A wafer robot of about 35 kg stands on this base, which is carried by a flat sled running at 0.8 m/s; a buffer can stop it within 25 mm while its centre of mass is 500 mm up. From the robot's axis on the sled's top, with x along the track, the sled has M6 threads at (−75, −120), (75, −120), (125, 45) and (−75, 120); an upright spine with a foot from x −130 to −110 and y −70 to 70 must stand square, and has M6 threads in its foot at x −120, y 0 and ±55; a lift bridge stands on feet with M5 screws at (−36, 100) and (114, 100), and its pulleys turn from 19.5 mm up. Two cover shells, 287 mm square inside with R40 corners, close round the base and have M3 holes at mid-front and mid-rear, cables need tying down inside them, and 20 bases are made a year.

Everything on the robot is referred to this plate, so it is milled from 6061-T6 and anodised.

Its thickness of 11.5 mm comes from the spine's screws, which enter from below: 5 mm of metal under the heads and 6.5 mm of counterbore for heads 6 mm high. The underside therefore lies flat on the sled. A ledge 3 mm high runs along the spine's back; the spine is pushed against it before its screws are tightened, and so stands square.

The hardest load is the buffer stop. It slows the robot at 0.8² / (2 × 0.025) = 12.8 m/s², so 35 kg pushes with 450 N, and at 500 mm height that tips with 225 N m. The two M6 screws 218 mm from the tipping edge share 225 / 0.218 = 1030 N. The spine's foot is loaded far harder: it is only 20 mm deep along the track, so its three M6 screws stand 10 mm from its edge. If the spine carries the whole moment, they share 225 / 0.010 = 22,500 N, or 7500 N each. An M6 screw of A2-70 yields at about 9000 N, and the heads press on the plate with 170 MPa, which 6061-T6 bears. So the foot holds, but with little to spare, and it may lift for a moment: after such a stop the spine's screws and its squareness must be checked.

The outline is the covers' inside, so the shells seat on the rim and screw into it. Cable ties pass through pairs of holes, with grooves underneath that keep the straps off the sled.

CAD program (CadQuery, mm):

```python
"""Robot plinth. The origin is on the floor under the robot's axis; the sled's top lies at z = 227.5."""

import cadquery as cq


def pm(half, middle=0):
    """The two places that lie half to each side of middle."""
    return (middle - half, middle + half)


def row(count, pitch, middle=0):
    return [middle + (k - (count - 1) / 2) * pitch for k in range(count)]


SHEET = 1.5
M3_PITCH = 0.5
M6_CLEAR, M6_HEAD = 6.6, 10
GUIDE_TOP = 30
TIE_HOLE, TIE_PITCH, TIE_GROOVE = 5.5, 12, (7, 2)  # for a cable tie in plate: two holes, and the groove's width and depth
BED_TOP = 185
SLED_ZS = (BED_TOP + GUIDE_TOP, BED_TOP + GUIDE_TOP + 12.5)
LEDGE_H = 3
BODY_HALF, BODY_R, PLINTH_ZS = 143.5, 40, (SLED_ZS[1], 239)
PLINTH_T = PLINTH_ZS[1] - PLINTH_ZS[0]
PLINTH_SCREWS = [(-75, -120), (75, -120), (125, 45), (-75, 120)]
SPINE_XS = (-130, -110)
SPINE_FOOT_SCREWS = [(sum(SPINE_XS) / 2, y) for y in row(3, 55)]
SPINE_FOOT_GRIP = 5
LIFT_SCREW_Y = 100
BRIDGE_XS = (-42, 120)
BRIDGE_SCREW_D = 5
BRIDGE_SCREWS = [(x, LIFT_SCREW_Y) for x in (BRIDGE_XS[0] + 6, BRIDGE_XS[1] - 6)]
PLINTH_TIES = [(-15, 52, 90), (90, 0, 0), (90, -70, 0)]  # x, y and the angle of the groove
COVER_SCREW_D, COVER_SCREW_L = 3, 8

bottom = cq.Workplane("XY", origin=(0, 0, PLINTH_ZS[0]))
top = cq.Workplane("XY", origin=(0, 0, PLINTH_ZS[1]))

# Plate, with a ledge along its left side
plinth = (
    bottom.box(2 * BODY_HALF, 2 * BODY_HALF, PLINTH_T, centered=(True, True, False))
    .edges("|Z")
    .fillet(BODY_R)
)
ledge = top.center((SPINE_XS[0] - BODY_HALF) / 2, 0).box(
    BODY_HALF + SPINE_XS[0], 2 * 70, LEDGE_H, centered=(True, True, False)
)
plinth = plinth.union(ledge)

# Clearance holes; the spine's screws come from below, with sunk heads
plinth = plinth.cut(
    bottom.pushPoints(PLINTH_SCREWS + SPINE_FOOT_SCREWS).circle(M6_CLEAR / 2).extrude(PLINTH_T)
)
plinth = plinth.cut(
    bottom.pushPoints(SPINE_FOOT_SCREWS).circle((M6_HEAD + 1) / 2).extrude(PLINTH_T - SPINE_FOOT_GRIP)
)

# Tapped holes for the bridge
plinth = plinth.cut(bottom.pushPoints(BRIDGE_SCREWS).circle(BRIDGE_SCREW_D / 2).extrude(PLINTH_T))

# Cable ties: a groove in the far face takes the strap
for x, y, angle in PLINTH_TIES:
    place = bottom.transformed(offset=(x, y, 0), rotate=(0, 0, angle))
    holes = place.pushPoints([(u, 0) for u in pm(TIE_PITCH / 2)]).circle(TIE_HOLE / 2).extrude(PLINTH_T)
    groove = place.slot2D(TIE_PITCH + TIE_GROOVE[0], TIE_GROOVE[0]).extrude(TIE_GROOVE[1])
    plinth = plinth.cut(holes).cut(groove)

# Blind holes are tapped 1.5 pitches past the tip and drilled 2 further.
thread_depth = COVER_SCREW_L - SHEET + 1.5 * M3_PITCH
front = cq.Workplane("XZ", origin=(0, -BODY_HALF, sum(PLINTH_ZS) / 2))
cover_thread = (
    front.circle(COVER_SCREW_D / 2)
    .extrude(-thread_depth)
    .union(front.circle((COVER_SCREW_D - M3_PITCH) / 2).extrude(-(thread_depth + 2 * M3_PITCH)))
)
for angle in (0, 180):
    plinth = plinth.cut(cover_thread.rotate((0, 0, 0), (0, 0, 1), angle))

result = plinth
```
